This pin is the pivot of a rocking beam that carries a drive wheel and a caster.

Measured along its axis from the outer face of the outer support:
- Outer support: 6 mm plate with a 20 mm H7 bore. Its outer face has two M5 threads, 16 mm to either side of the axis.
- Inner support: another 6 mm plate with the same bore, starting 44 mm in.
- Between them, two bronze bushes, each 16 mm long with a 20 mm bore, turn on the pin through 3 degrees each way, all day.
- Load: 1.3 kN across the pin.
- It must not turn or creep out, and must come out from the outer side when bushes are changed.
- Grit and little grease are to be expected.
- The firm needs 400 a year.

Small endless rocking wears a pin in one place, so the surface matters more than strength. Even with 1.3 kN at the middle of a 44 mm span, the bending is 14 Nm, which is 18 MPa at 20 mm diameter. The bushes see about 2 MPa.

- **Material:** C45, turned, then induction-hardened, ground and hard-chromed against grit. It is turned and ground to 19.95 mm, which leaves room for 0.01 mm of chrome on each side and a sliding fit in the bores.
- **Head:** 44 mm across and 5 mm thick, in one piece with the pin. Two screws through it stop both turning and creeping.
- **Undercut:** 0.5 mm deep and 2 mm wide below the head, so the grinding wheel can run out and the head sits flat.
- **Length:** 52 mm under the head, 2 mm past the inner support. The 1 mm chamfer at the tip therefore lies outside the bore and helps the pin find both seats.

CAD program (CadQuery, mm):

```python
"""Rocker pin. z = 0 is the head's underside, which bears on the outer support's outer face; the shank points inward, to -z."""

import cadquery as cq

SIDES = (-1, 1)  # left, right
CLEAR = {2.5: 2.9, 3: 3.4, 4: 4.5, 5: 5.5, 6: 6.6, 8: 9, 12: 13.5}
RIB_X = 199.5  # from the vehicle's middle to the inner support's inner face
RIB_T = 6
ROCKER_X = 224.5
PIN_D = 20
PIN_HEAD = (44, 5)
CHEEK_X = 2 * ROCKER_X - RIB_X - RIB_T  # the outer support's inner face
PIN_L = CHEEK_X + RIB_T - RIB_X + 2
PIN_SCREWS = [(s * 16, 0) for s in SIDES]
CHROME = 0.01  # on the rocker's pin
FIT = 0.03
PIN_R = (PIN_D - FIT) / 2 - CHROME
PIN_OUTSIDE = [(PIN_R - 1, -PIN_L), (PIN_R, -PIN_L + 1), (PIN_R, -2), (PIN_R - 0.5, -2), (PIN_R - 0.5, 0), (PIN_HEAD[0] / 2, 0),
    (PIN_HEAD[0] / 2, PIN_HEAD[1] - 0.5), (PIN_HEAD[0] / 2 - 0.5, PIN_HEAD[1])]


def turned(outside):
    """A round piece, from the (radius, height) points of its outside."""
    points = outside + [(0, outside[-1][1]), (0, outside[0][1])]
    return cq.Workplane("XZ").polyline(points).close().revolve(360, (0, 0), (0, 1))


pin = (
    turned(PIN_OUTSIDE)
    .faces(">Z")
    .workplane(origin=(0, 0, 0))
    .pushPoints(PIN_SCREWS)
    .hole(CLEAR[5], PIN_HEAD[1])
)

result = pin
```
